Please design the shaft of a small brushless gear motor; 12,000 a year. It joins the rotor, a holding brake and the sun gear, and an angle sensor reads its end.

Zero is the motor-side face of the front bearing; plus runs toward the sensor.
- Sun gear: 8 mm bore with one flat, from −19.3 to −7.5 mm; the shaft ends inside it, at −17.5 mm.
- Bearings, 12 x 24 x 6 mm: from −6 to 0 and from 34 to 40 mm.
- Rotor: 14 mm bore, from 6 to 24 mm, slid on from the gear's end.
- Brake hub: 14 mm bore with one flat, from 25.5 to 32.5 mm, pressed on from the other end.
- Magnet, 6 mm across and 3 mm thick, magnetised across its diameter: on the axis at 42 mm, facing the sensor.

Peak torque is 2.8 N m at the gear; the brake holds 1 N m. Top speed is 2,600 rpm. The inside is dry and warm.

The magnet decides the material. In a pocket of ordinary steel its field would close through the shaft and miss the sensor, so the shaft is 303 stainless, which is hardly magnetic and cuts well.

It is turned from bar in two chuckings. A collar 16 mm across, between rotor and brake, stops both: one comes on from each end. The rotor's seat is 13.97 mm, leaving a thin gap for adhesive. Over 18 mm of length, 2.8 N m loads the bond with only 0.5 MPa, so no key is needed. The brake's seat is 14.024 mm, for a press fit.

The gear's 8 mm seat sees about 28 MPa as a full round, somewhat more with its flat. The flats for gear and brake are milled. Both bearing seats, 12.008 mm for a light press, are ground in one clamping with the others, so that rotor, gear and magnet run true to each other. This takes a centre at each end, and the bare edge of the magnet's pocket would not guide one truly. So the gear's end has a 2 mm centre hole, 4.25 mm across at its mouth, and the mouth of the pocket a 60° countersink 6.7 mm across. The grinder's centre at the pocket must have its point ground off to 4 mm across, so that it reaches 2.3 mm in; a full point would need 5.8 mm and strike the pocket's floor. The magnet is bonded into a 6.1 mm pocket, 3 mm deep.

The part in FreeCAD (millimetres):

```python
"""Rotor shaft. The brief's zero lies at z = -114; z runs toward the gear, against the brief's plus."""

import math
import FreeCAD as App
import Part
from FreeCAD import Vector

REDUCER_Z = -78
REDUCER_L = 36
STATOR_Z = -120
STACK_L = 18
BRAKE_SEAT = 14
BRAKE_FLAT = 6.3
ROTOR_BEARING = (12, 24, 6)
SHIELD_BEARING_Z = -154
SUN_Z, SUN_SEAT, SUN_FLAT, ROTOR_SHAFT_END = -96.5, 8, 3.2, -156


def tan(degrees):
    return math.tan(math.radians(degrees))


def block(x0, x1, y0, y1, z0, z1):
    return Part.makeBox(x1 - x0, y1 - y0, z1 - z0, Vector(x0, y0, z0))


def lathe(profile):
    """Revolves (radius, z) corners about z."""
    points = [Vector(r, 0, z) for r, z in profile]
    face = Part.Face(Part.makePolygon(points + points[:1]))
    return face.revolve(Vector(0, 0, 0), Vector(0, 0, 1), 360)


def pegs(diameter, start, end, draft=0):
    """Round bosses from start to end; with draft they narrow toward the end."""
    length = abs(end - start)
    base = Vector(0, 0, start)
    direction = Vector(0, 0, 1 if end > start else -1)
    if draft:
        tip = diameter / 2 - length * tan(draft)
        return Part.makeCone(diameter / 2, tip, length, base, direction)
    return Part.makeCylinder(diameter / 2, length, base, direction)


SPIGOT_Z = STATOR_Z - STACK_L
SHIELD_HUB_Z = SHIELD_BEARING_Z + ROTOR_BEARING[2]
INPUT_Z = REDUCER_Z - REDUCER_L  # motor-side face of the front bearing, the brief's zero
BRAKE_HUB_Z = SPIGOT_Z - 1.5
ROTOR_PROFILE = [(0, SUN_Z), (SUN_SEAT / 2 - 0.4, SUN_Z), (SUN_SEAT / 2, SUN_Z - 0.4), (SUN_SEAT / 2, INPUT_Z + 7), (5.7, INPUT_Z + 7), (6.004, INPUT_Z + 6.7), (6.004, INPUT_Z),
                 (6.7, INPUT_Z), (6.985, INPUT_Z - 0.6), (6.985, SPIGOT_Z), (8, SPIGOT_Z), (8, BRAKE_HUB_Z), (BRAKE_SEAT / 2 + 0.012, BRAKE_HUB_Z),
                 (BRAKE_SEAT / 2 + 0.012, SHIELD_HUB_Z + 0.3), (BRAKE_SEAT / 2 - 0.2, SHIELD_HUB_Z), (6.004, SHIELD_HUB_Z),
                 (6.004, ROTOR_SHAFT_END + 0.4), (5.6, ROTOR_SHAFT_END), (0, ROTOR_SHAFT_END)]
MAGNET = (6, 3)
CENTRE_D, CENTRE_MOUTH, CENTRE_DEPTH, POCKET_MOUTH = 2, 4.25, 4, 6.7  # 60° centres for grinding, at the gear's end and round the magnet's pocket

shaft = lathe(ROTOR_PROFILE)
shaft = shaft.cut(pegs(MAGNET[0] + 0.1, ROTOR_SHAFT_END, ROTOR_SHAFT_END + MAGNET[1]))
shaft = shaft.cut(pegs(POCKET_MOUTH, ROTOR_SHAFT_END, ROTOR_SHAFT_END + 1, draft=30))  # the cones end inside the holes that they widen
shaft = shaft.cut(pegs(CENTRE_D, SUN_Z, SUN_Z - CENTRE_DEPTH))
shaft = shaft.cut(pegs(CENTRE_MOUTH, SUN_Z, SUN_Z - 2.5, draft=30))
shaft = shaft.cut(block(-6, 6, SUN_FLAT, 6, INPUT_Z + 7.5, SUN_Z))
shaft = shaft.cut(block(-6, 6, BRAKE_FLAT, 9, SHIELD_HUB_Z, BRAKE_HUB_Z))

result = shaft.removeSplitter()
Part.show(result)
```
